This rim carries the front tyre of a pool cleaner and joins it to a belt pulley. Measured inward from the wheel's outer face, three pulley posts end at 14 mm, on a 22.5 mm radius, and 2.9 mm screws come through them from inside; the pulley's web lies at 35 mm. The tyre is elastic, 72.2 mm in bore and 32.8 mm long. A push-in centre cap 29.8 mm across seats at 9 mm and has two barbs, 27.8 mm across on arms 26.3 mm across, that need an edge at 11 mm, and the axle's 15 mm washer must pass through the middle. The wheel may take 200 N and 3 N m in chlorinated water and sun. The yearly need is 8,000.

Three screws at 22.5 mm radius share 3 N m, which is about 45 N each. The wheel's 200 N adds 67 N, so a boss may take 112 N at its mouth, 11.5 mm from the face. Where the post doesn't hold that mouth square, this would bend a free-standing boss's 6 mm root with 1.3 N m, or 60 MPa, and ASA yields near 45 MPa. So a ring 1.5 mm thick ties the three together on their 22.5 mm radius, from the face to 13 mm deep. It ends 1 mm short of the posts, and the screw holes are cut through it. What acts along the ring it takes as shear, under 4 MPa. Across the ring a boss gets at most its 67 N of the wheel's load, which bends the root with 0.77 N m, or 36 MPa, even if the ring gives no help there. I take ASA for the sun.

The tyre sits on a drum 74 mm across, stretched by 2.5%, which grips it without glue. A lip of 1 mm radius more at the outer face stops it from creeping outward. The drum tapers slightly inward from that lip, so the mould parts there and the tyre slides on from the back.

The face is 2.5 mm thick, and the drum thins from 2.9 mm at the face to 2.1 mm at its open end. In the middle a short tube forms the cap's seat 9 mm down, with a 1.5 mm ledge. The ledge ends at 11 mm, and the cap's barbs snap under it. The 27 mm opening inside the ledge lets the axle's washer and a driver through, so the axle's end screw can be reached once the cap is out.

CAD program (OpenSCAD, mm):

```openscad
// Front rim. z runs outward along the wheel's axis, and the wheel's outer face lies at z = 220.

$fn = 96;
eps = 0.01;

WALL = 2.5;
FINE_DRAFT = 0.6;  // drum, cap's recess, bosses, their ring and screw holes
CORNER_R = 1.2;
SMALL = 2.9;  // thread-forming screw ST2.9
PILOT = 2.3;
TYRE_Y = [186, 220];
WEB_Y = [182.2, 185];
FRONT_JOINT_Y = 206;
FRONT_RIM_R = 38;
FRONT_DRUM_R = 37;
CAP_R = 15;
FRONT_SCREW_R = 22.5;
CAP_DEPTH = [1.5, 9, 11];
CAP_LEDGE = 1.5;
TIE_T = 1.5;  // the ring that ties the bosses: thickness at its edge,
TIE_DEPTH = 13;  // and how far under the wheel's face it ends

inner = WEB_Y[1];
face = TYRE_Y[1];
slope = lean(face - inner);
seat = face - CAP_DEPTH[1];
under = face - CAP_DEPTH[2];

function lean(height) = abs(height) * tan(FINE_DRAFT);

function unit(v) = v / norm(v);

// The arc of radius r that rounds corner q between p and s.
function bend(p, q, s, r, steps = 8) =
    let (
        a = unit(q - p),
        b = unit(s - q),
        turn = atan2(cross(a, b), a * b),
        side = sign(turn),
        heading = atan2(a.y, a.x),
        centre = q - a * r * tan(abs(turn) / 2) + side * r * [-a.y, a.x]
    )
    [for (i = [0:steps])
        let (t = heading + turn * i / steps)
        centre + side * r * [sin(t), -cos(t)]];

// Points of an outline through corners [x, y] or [x, y, radius].
function outline(corners) =
    let (n = len(corners), points = [for (c = corners) [c[0], c[1]]])
    [for (k = [0:n - 1])
        each len(corners[k]) > 2
            ? bend(points[(k + n - 1) % n], points[k], points[(k + 1) % n], corners[k][2])
            : [points[k]]];

// A screw boss with its mouth at z = 0 and its root at z = length.
module boss(length) {
    cylinder(h = length, r1 = SMALL, r2 = SMALL + lean(length));
}

// The hole for a thread-forming screw, from z = 0 up, with its lead-in.
module pilot(depth) {
    r = PILOT / 2;
    rotate_extrude()
        polygon([
            [0, -eps], [r + 0.4, -eps], [r + 0.4, 0], [r, 0.5],
            [r - lean(depth), depth], [0, depth]
        ]);
}

module rim_section() {
    polygon(outline([
        [FRONT_DRUM_R - WALL, inner],
        [FRONT_DRUM_R - slope, inner],
        [FRONT_DRUM_R, face - 1.2],
        [FRONT_RIM_R, face - 1.2],
        [FRONT_RIM_R, face, 0.5],
        [CAP_R + lean(face - seat), face, 1],
        [CAP_R, seat],
        [CAP_R - CAP_LEDGE, seat],
        [CAP_R - CAP_LEDGE, under],
        [CAP_R + 1.9, under],
        [CAP_R + 2.1, face - WALL, CORNER_R],
        [FRONT_DRUM_R - WALL - slope, face - WALL, CORNER_R]
    ]));
}

module tie_section() {
    edge = face - TIE_DEPTH;
    half = TIE_T / 2;
    more = lean(TIE_DEPTH - 1);
    polygon([
        [FRONT_SCREW_R - half, edge],
        [FRONT_SCREW_R + half, edge],
        [FRONT_SCREW_R + half + more, face - 1],
        [FRONT_SCREW_R - half - more, face - 1]
    ]);
}

module at_screws() {
    for (angle = [0, 120, 240])
        rotate([0, 0, angle])
            translate([FRONT_SCREW_R, 0, FRONT_JOINT_Y])
                children();
}

difference() {
    union() {
        rotate_extrude($fn = 180) {
            rim_section();
            // the ring that ties the bosses; the screw holes are cut through both
            tie_section();
        }
        at_screws() boss(face - 1 - FRONT_JOINT_Y);
    }
    at_screws() pilot(face - WALL - FRONT_JOINT_Y);
}
```
